- Closes a motor's terminal box, and gives a fitter free access to the wiring when it is off.
- The box is a steel tray, 118 long, 63 wide and 79.5 deep, open at the top and along both long sides above 32. Cables enter through the floor and one short end wall; both end walls stay put.
- Datum: tray floor and centre. M3 threaded stops stand 1 proud, 51 either side of the middle: on the rear side at heights 9 and 58, on the front at 58, and on top 22 off centre, toward the rear.
- Soft gaskets lie between lid and tray.
- The wiring carries up to 165 V DC. The tray is earthed, and the lid must be earthed through the stops.
- On the front, an earth bolt at height 16 with 16 mm washers must stay reachable with the lid on.
- Coolant splash and knocks. 2,000 a year.

The end walls stay put, so the lid covers the three openings: top, front and rear. That makes it a simple U with two bends, cut by laser from 1.5 mm DC01, folded, tumbled and painted. Inside, an 8 mm spot round each of the six upper screw holes is masked from the paint, so that bare steel meets the stops and earths the lid; the gaskets keep the coolant off these spots. The two holes at height 9 lie below the gaskets, so the steel round them is painted. No corners need welding.

It is 118 mm long and 68 mm wide outside, which puts its inner faces 1 mm off the 63 mm tray, right on the stops. The screws pull it against steel, and the gaskets get a fixed squeeze.

The rear flange runs the full 82 mm. The front one ends 25 mm above the floor: the earth bolt's washers reach 24 mm, so they stay clear, and the edge still overlaps the tray's 32 mm wall by 7 mm for the seal. The free corners are rounded to 2 mm for the fitter's hands. Eight 3.4 mm holes take the M3 screws.

CAD program (build123d, mm):

```python
"""Box lid. Goes over the tray's rear, top and front sides."""

from build123d import *

CLEARANCE_HOLE = {3: 3.4, 4: 4.5, 5: 5.5, 6: 6.6, 8: 9}
BOX_H = 118
BOX_W = 68
BOX_DEPTH = 82
LID_T, LID_BEND, LID_CORNER = 1.5, 1.5, 2
GASKET_GAP = 1
TRAY_W = BOX_W - 2 * (LID_T + GASKET_GAP)
TRAY_DEPTH = BOX_DEPTH - LID_T - GASKET_GAP
LID_SCREW_X, LID_SCREW_Z, LID_TOP_Y = 51, (9, 58), -22
LID_SCREWS = {  # by the side that they are on
    "rear": [(x * LID_SCREW_X, z) for x in (1, -1) for z in LID_SCREW_Z],
    "front": [(x * LID_SCREW_X, LID_SCREW_Z[1]) for x in (1, -1)],
    "top": [(x * LID_SCREW_X, LID_TOP_Y) for x in (1, -1)],
}
LID_FRONT_EDGE = 25  # clears the earth bolt
DOWN = (Align.CENTER, Align.CENTER, Align.MAX)


def bent_section(plane, face, bends, thickness):
    """Sheet seen edge on: face is the line along one of its sides, which lies to the left of it."""
    with BuildSketch(plane) as section:
        with BuildLine():
            FilletPolyline(*face, radius=bends)
            offset(amount=thickness, side=Side.LEFT)
        make_face()
    return section.sketch


def bore(diameter, depth):
    """A hole down from each present location."""
    Cylinder(diameter / 2, depth, align=DOWN, mode=Mode.SUBTRACT)


def on_side(way, x, z, out=0):
    """A place on the tray's front (way 1) or rear (way -1) flanges, so far out, with its own z pointing outward."""
    return Location((x, way * (TRAY_W / 2 + out), z), (-90 * way, 0, 0))


def lid_screws(out):
    return [*[on_side(-1, x, z, out) for x, z in LID_SCREWS["rear"]], *[on_side(1, x, z, out) for x, z in LID_SCREWS["front"]],
            *[Pos(x, y, TRAY_DEPTH + out) for x, y in LID_SCREWS["top"]]]


y = BOX_W / 2
with BuildPart() as lid:
    extrude(bent_section(Plane.YZ, [(y, LID_FRONT_EDGE), (y, BOX_DEPTH), (-y, BOX_DEPTH), (-y, 0)], LID_BEND + LID_T, LID_T), BOX_H / 2, both=True)
    fillet([e for e in lid.edges().filter_by(Axis.Y) if e.center().Z < LID_FRONT_EDGE + 1], LID_CORNER)
    with Locations(*lid_screws(GASKET_GAP + LID_T)):
        bore(CLEARANCE_HOLE[3], LID_T)

result = lid.part
```
